This tool melts the rim of a lamp cover at 250 °C. Datum: the centre of the underside of the hot plate it hangs under, x along the lamp. Sizes are in mm.

The rim is ABS, 320 x 80 outside, corners 20, wall 3, and lies 70 below the datum. The nest's walls rise 15 above the rim, leaving 5 free round the outline. Travel may be set 3.5 deeper. At its middle the nest's front has a flared notch, 76 wide at its floor, 10 below the rim, and 121 wide at the top of the wall.

The hot plate is aluminium, 460 x 130, with 6 mm dowels at (±183, 0), standing 12 out, and holes for M6 bolts at (±183, ±30). Seven cartridge heaters, 16 x 110, 500 W, go in from the rear, each held by an M4 tab screw 14 beside it. Two M6 probes and an M6 earth screw also sit at the rear.

The press force is up to 4.7 kN. Melt must not stick. 40 a year.

Heat must spread evenly, so the tool is aluminium, milled from one block. I use 5052, which does not depend on an age-hardened temper that 250 °C would undo. A PTFE coat lets the melt go.

The base is 385 x 110 x 30 mm. Its depth matches the heaters, which lie in seven through bores 55 mm apart. A step 20 mm high carries a rib of another 20 mm, so the nest's 15 mm walls still clear the step by 1.5 mm at the deepest setting.

The rib is 7 mm wide and covers the 3 mm wall with 2 mm to spare on each side. From 20 to 250 °C aluminium grows 1.8 mm over 320 mm, so the rib's path is cut that much short. A front lobe, 100 mm wide and narrower at its tip, reaches 5 mm past the rib into the notch.

One dowel has a hole and the other a slot along x. Both are 13 mm deep, with only a smaller hole beyond, so a loose hot dowel cannot drop out.

The part in FreeCAD (millimetres):

```python
"""Melt tool. Aluminium under a bronze-coloured PTFE coat, from which the melt lets go.

Drawn upside down, turned over about y: z = 0 is the face on the hot plate, and z points down in the machine. The front is at -y.
"""

import FreeCAD as App
import Part
from FreeCAD import Vector

DOWEL = 6
DOWEL_L = 24
EASY = 0.02
DOWEL_SEAT, DOWEL_SLOT = DOWEL_L / 2 + 1, (8, DOWEL + 0.05)  # of two dowels, one stands in a hole and one in a slot that points at it
CONTOUR_R, ROOT_R, PLATE_R = 11, 6, 3
LAMP = (320, 80)
LAMP_R = 20
MELT_BASE, MELT_STEP, RIB_H, RIB, RIB_OUT, LOBE = (385, 110, 30), (346, 50), 70, 7, 2, ((50, 30), (50, 60), (35, 75))
RIB_PATH = (LAMP[0] - 1.8, LAMP[1])  # cut short by what it grows at 250 C
HEATER_PITCH = 55
HEATER_TAB = 14
LOWER_HEATERS = [HEATER_PITCH * (i - 3) for i in range(7)]
ZONE_TAPS = [(x, 0) for x in (0, HEATER_PITCH, -HEATER_PITCH)]  # control probe, cut-out probe, earth
SIDES = (-1, 1)
X, Y, Z = Vector(1, 0, 0), Vector(0, 1, 0), Vector(0, 0, 1)


def corners(x, y):
    return [(i * x, j * y) for i in SIDES for j in SIDES]


def pair(x, y=0):
    return [(-x, y), (x, y)]


MELT_SCREWS = corners(183, 30)
MELT_DOWELS = pair(MELT_SCREWS[-1][0])


def edges_along(shape, axis):
    return [e for e in shape.Edges if isinstance(e.Curve, Part.Line) and abs(e.Curve.Direction.dot(axis)) > 0.9999]


def slab(size, span, r):
    box = Part.makeBox(size[0], size[1], span[1] - span[0], Vector(-size[0] / 2, -size[1] / 2, span[0]))
    return box.makeFillet(r, edges_along(box, Z))


def bores(d, depth, at, way):
    return [Part.makeCylinder(d / 2, depth, p, way) for p in at]


PITCH = {4: 0.7, 6: 1}
TAP_DRILL = {4: 3.3, 6: 5}


def blind_taps(body, d, depth, at):
    """Tapped over the depth, and drilled three pitches deeper."""
    return body.cut(bores(TAP_DRILL[d], depth + 3 * PITCH[d], at, -Y)).cut(bores(d, depth, at, -Y))


def contour(half, span):
    """A symmetric front outline from its right half, rounded at all but its lowest corners."""
    outline = [Vector(x, -span[0], z) for x, z in [*half, *[(-x, z) for x, z in half[::-1]]]]
    body = Part.Face(Part.makePolygon(outline + outline[:1])).extrude(Vector(0, span[0] - span[1], 0))
    lowest = min(z for _, z in half)
    return body.makeFillet(CONTOUR_R, [e for e in edges_along(body, Y) if e.CenterOfMass.z > lowest + 0.1])


def lamp_outline(grow, span, size=LAMP):
    return slab((size[0] + 2 * grow, size[1] + 2 * grow), span, LAMP_R + grow)


face, base, rib = MELT_BASE[1] / 2, MELT_BASE[2], LAMP[1] / 2 + RIB_OUT

tool = (
    slab(MELT_BASE, (0, base), PLATE_R)
    .fuse(slab((MELT_STEP[0], 2 * rib), (base, MELT_STEP[1]), LAMP_R))
    .fuse(lamp_outline(RIB_OUT, (base, RIB_H), RIB_PATH))
    .cut(lamp_outline(RIB_OUT - RIB, (MELT_STEP[1], RIB_H), RIB_PATH))
    .fuse(contour(LOBE, (rib, face)))
    .removeSplitter()
)
roots = [
    e
    for e in edges_along(tool, Y)
    if abs(e.CenterOfMass.x) < 60 and -face - 1 < e.CenterOfMass.y < -rib + 1 and abs(e.CenterOfMass.z - base) < 1
]
tool = tool.makeFillet(ROOT_R, roots)

tool = tool.cut(bores(16, 2 * face, [Vector(x, face, base / 2) for x in LOWER_HEATERS], -Y))
tool = blind_taps(tool, 4, 9, [Vector(x - HEATER_TAB, face, base / 2) for x in LOWER_HEATERS])
tool = blind_taps(tool, 6, 16, [Vector(HEATER_PITCH / 2 - x, face, base / 2) for x, _ in ZONE_TAPS])

screws = [Vector(x, y, 0) for x, y in MELT_SCREWS]
dowels = [Vector(x, y, 0) for x, y in MELT_DOWELS]
tool = (
    tool.cut(bores(6.6, base, screws, Z))
    .cut(bores(DOWEL - 0.2, base, dowels, Z))
    # hole and slot go part way, so that a hot dowel can't drop out
    .cut(bores(DOWEL + EASY, DOWEL_SEAT, dowels[:1], Z))
    .cut(slab(DOWEL_SLOT, (0, DOWEL_SEAT), DOWEL / 2).translated(dowels[1]))
    .removeSplitter()
)

result = tool
Part.show(result)
```
